Ninety-six of these tubes in a washing head suck liquid from the wells of a microplate, which makes 38,400 a year. Each well is 10.9 mm deep and 6.6 mm wide and also takes a second tube of 0.9 mm, 2.4 mm away. The tip must come within 0.5 mm of the floor while the head's block stays at least 2 mm above the plate.

In the block, which is PVC, from its underside: a 1.4 mm hole up to 8.45 mm, which crosses the fluid's channel between 2.75 and 8.25 mm and is sealed below it with epoxy round the tube, then a hole of 1.25 mm (1.31 at its widest) up to 11.75 mm, which opens into the waste channel, whose axis lies at 14.5 mm. The narrow hole separates waste from fluid at 2 bar and has to be sealed by the tube itself. Suction is 0.6 bar; the liquid is saline buffer.

The seal decides the outside. Ground to 1.34 mm, the tube is 0.09 mm tight in a nominal hole and still 0.03 mm in the widest. Tube as drawn varies too much for that, so I cut hard-drawn capillary to length and grind it. Stainless 316, passivated, suits saline.

The upper end tapers to 1.2 mm over its last 1.5 mm. It therefore enters the 1.25 mm hole without shaving it, and the taper ends up wholly inside the waste channel, above the seal.

Length follows from the well: 10.4 mm of reach and at least 2 mm of air ask for 12.4, and I take 13 mm below the block. With 14.5 mm inside, up to the channel's middle, that makes 27.5 mm. The bore is 1 mm, as wide as a 0.17 mm wall allows.

The model, in build123d:

```python
"""Aspirate tube. Its lower tip lies on z = 0, 13 below the block's underside."""

from build123d import *

ASPIRATE_D, ASPIRATE_BORE = 1.34, 1  # ground from hard-drawn tube
ASPIRATE_NOSE = (1.2, 1.5)  # diameter and length of the taper that leads the upper end into the narrow hole
ASPIRATE_TUBE = (ASPIRATE_D, (ASPIRATE_D - ASPIRATE_BORE) / 2, 27.5, 13)


def turned(*profile):
    """A solid of revolution about z from (radius, z) corners."""
    with BuildPart() as body:
        with BuildSketch(Plane.XZ):
            Polygon(*profile, align=None)
        revolve(axis=Axis.Z)
    return body.part


def aspirate_outline():
    """(radius, z) corners of the ground outside."""
    length, (nose, taper) = ASPIRATE_TUBE[2], ASPIRATE_NOSE
    return [(ASPIRATE_D / 2, 0), (ASPIRATE_D / 2, length - taper), (nose / 2, length)]


result = turned((ASPIRATE_BORE / 2, 0), *aspirate_outline(), (ASPIRATE_BORE / 2, ASPIRATE_TUBE[2]))
```
